Behind the elbow of a robot arm a motor pinion drives a hollow wrist shaft through this gear, 800 of which are needed a year. The pinion has 24 teeth of module 2.5, 16 mm wide, on a centre distance of 85 mm, and brings up to 30 N m. The shaft's seat is 55.01 mm across with a 42.6 mm bore and a 5 × 5 × 16 key; the gear has 18 mm of length between a 55 × 68 support ring in front and a circlip behind. Another gear follows 7 mm behind it, the shaft can only be reached from the rear, and the stage runs in oil and should have little backlash.

The centre distance fixes the tooth count: 2 × 85 / 2.5 − 24 = 44 teeth, on a pitch circle of 110 mm. The wheel is a plain disc that uses all 18 mm, 2 mm more than the pinion.

It is turned and hobbed from 16MnCr5 and case hardened, and then bore and flanks are ground. Each tooth is 0.04 mm thin, so the mesh has 0.08 mm of backlash.

At the motor's full peak the shaft would take 30 × 44 / 24 = 55 N m, though the reducer's limit keeps it near 40. The bore is 54.97 mm, about 0.04 mm tight, and the wheel is shrunk on warm. That gives some 28 MPa and holds 0.12 × 28 × π/2 × 55² × 18 = 290 N m, so the key is only a backup and can't rattle.

A shrunk wheel in a deep hole needs a way out again. Two M8 threads on an 80 mm circle go right through and take a puller from the rear.

CAD program (CadQuery, mm):

```python
"""A4 wheel."""

import math
import cadquery as cq

LEAD_IN = 0.5
PRESS = 0.03  # interference of a ground shaft
KEY_W = 5
KEY_PROUD = 2.3


def polar(radius, angle):
    return radius * math.cos(math.radians(angle)), radius * math.sin(math.radians(angle))


WRIST_MODULE = 2.5
WRIST_FACE = 18
WHEEL_TEETH = 44
SEAT_D = 55
BACKLASH = 0.04  # off each tooth, whose flanks are ground after hardening


def teeth(module, count):
    """An involute wheel's outline, 20 degrees, with a tooth on +x."""
    pitch_r = module * count / 2
    base, root, tip = pitch_r * math.cos(math.radians(20)), pitch_r - 1.25 * module, pitch_r + module

    def involute(r):
        return math.tan(math.acos(base / r)) - math.acos(base / r)

    def at(r, side, tooth):
        half = (math.pi * module - 2 * BACKLASH) / (4 * pitch_r) + involute(pitch_r) - involute(r)
        return polar(r, 360 * tooth / count + side * math.degrees(half))

    radii = [root + (tip - root) * f for f in (0, 0.15, 0.4, 0.7, 1)]
    outline = cq.Workplane("XY").moveTo(*at(root, -1, 0))
    for k in range(count):
        outline = (
            outline
            .spline([at(r, -1, k) for r in radii[1:]], includeCurrent=True)
            .threePointArc(at(tip, 0, k), at(tip, 1, k))
            .spline([at(r, 1, k) for r in radii[-2::-1]], includeCurrent=True)
            .threePointArc(at(root, 0, k + 0.5), at(root, -1, k + 1))
        )
    return outline.close()


bore = SEAT_D - PRESS
keyway = cq.Workplane("XY").box(bore / 2 + KEY_PROUD, KEY_W, 3 * WRIST_FACE, centered=(False, True, True))

result = (
    teeth(WRIST_MODULE, WHEEL_TEETH)
    .extrude(WRIST_FACE)
    .faces(">Z").workplane(origin=(0, 0, 0))
    .hole(bore)
    .edges(cq.selectors.RadiusNthSelector(0))
    .chamfer(LEAD_IN)
    .cut(keyway)
    # puller holes, M8
    .faces(">Z").workplane(origin=(0, 0, 0))
    .polarArray(80 / 2, 90, 360, 2)
    .hole(8)
)
```
